- Job: sits between two clamped vacuum flanges, lines them up, sets their spacing and carries the O-ring from inside.
- Datum: the pipe axis and the plane midway between the flanges.
- Flange faces: must stop at ±1.95 mm from the mid-plane, ±0.05 mm.
- Flange recesses: 17.2 mm in diameter, floors at ±4.45 mm, edges broken by 0.1 mm. The part enters both, with at least 0.2 mm of play on the diameter, and fits either way round.
- Pipe bore: 16 mm, not to be narrowed.
- O-ring: 18 mm inside diameter, 5 mm cord, centred on the mid-plane; fitted by hand, stays on by itself, lasting stretch 5% at most.
- Load: 2,000 N axially, flange to flange.
- Environment: high vacuum, dry gases and water vapour, bakes at 150 °C; wiped with isopropanol and reused.
- Quantity: 50,000 a year.

The recess and the bore leave 0.6 mm of radius, so the ends become thin lips: 16.95 mm outside, 16 mm inside, a 0.475 mm wall. Walls that thin shouldn't take the clamp. I stop them at ±4 mm, 0.45 mm short of the recess floors, and send the 2,000 N through a rib 3.9 mm wide.

The rib's outside is a concave seat of 2.6 mm radius, a little more open than the cord. Its 18.6 mm root stretches the O-ring 3.3%, and rims at 19.7 mm keep it from rolling off. They are rounded to 0.2 mm so they don't cut the rubber. The 0.2 mm radius at each lip's root clears the broken recess edge when the ring is centred.

Annealed 304 stands the bake and the cleaning without plating. I turn the ring from seamless tube in one chucking, which keeps bore, lips and seat on one axis, then part it off and tumble away the burr.

CAD program (CadQuery, mm):

```python
"""Centering ring. A sleeve along Z, symmetric about the middle of its rib."""

import cadquery as cq

LIP_D = 16.95  # middle of 17 +0/-0.1; enters the ISO 2861 KF16 flange's recess, 17.2 x 2.5 deep
BORE_D = 16
LENGTH = 8  # over two equal lips
RIB_W = 3.9  # ISO 2861: the flanges stop here, with the O-ring squeezed about 22%
RIB_D = 19.7
SEAT_R = 2.6  # cradles the user's ISO 2861 KF16 O-ring, 18 x 5
SEAT_D = 18.6  # root of the seat, which keeps the O-ring 3% stretched
RIM_R = 0.2  # both sides of each rim, so that the O-ring meets no edge
ROOT_R = 0.2  # lip to stop face, cleared by a 0.1 break on the flange's recess
EDGE_BREAK = 0.1  # both edges of each lip's end

# Sleeve, whose ends are the locating lips
ring = cq.Workplane("XY").cylinder(LENGTH, LIP_D / 2)

# Rib: a stop face on each side, and the O-ring's seat between two rounded rims
rib = (
    cq.Sketch()
    .push([(RIB_D / 4, 0)])
    .rect(RIB_D / 2, RIB_W)
    .reset()
    .push([(SEAT_D / 2 + SEAT_R, 0)])
    .circle(SEAT_R, mode="s")
    .reset()
    .vertices(">X")
    .fillet(RIM_R)
    .reset()
)
ring = ring.union(
    cq.Workplane("XZ").placeSketch(rib).revolve(360, (0, 0, 0), (0, 1, 0))
)

# Gas passage
ring = ring.faces(">Z").workplane(origin=(0, 0, 0)).hole(BORE_D)

# Rounded roots, broken ends
ring = (
    ring.faces("|Z")
    .faces("not (<Z or >Z)")
    .edges(cq.selectors.RadiusNthSelector(0))
    .fillet(ROOT_R)
)
ring = ring.faces("<Z or >Z").edges().chamfer(EDGE_BREAK)

result = ring
```
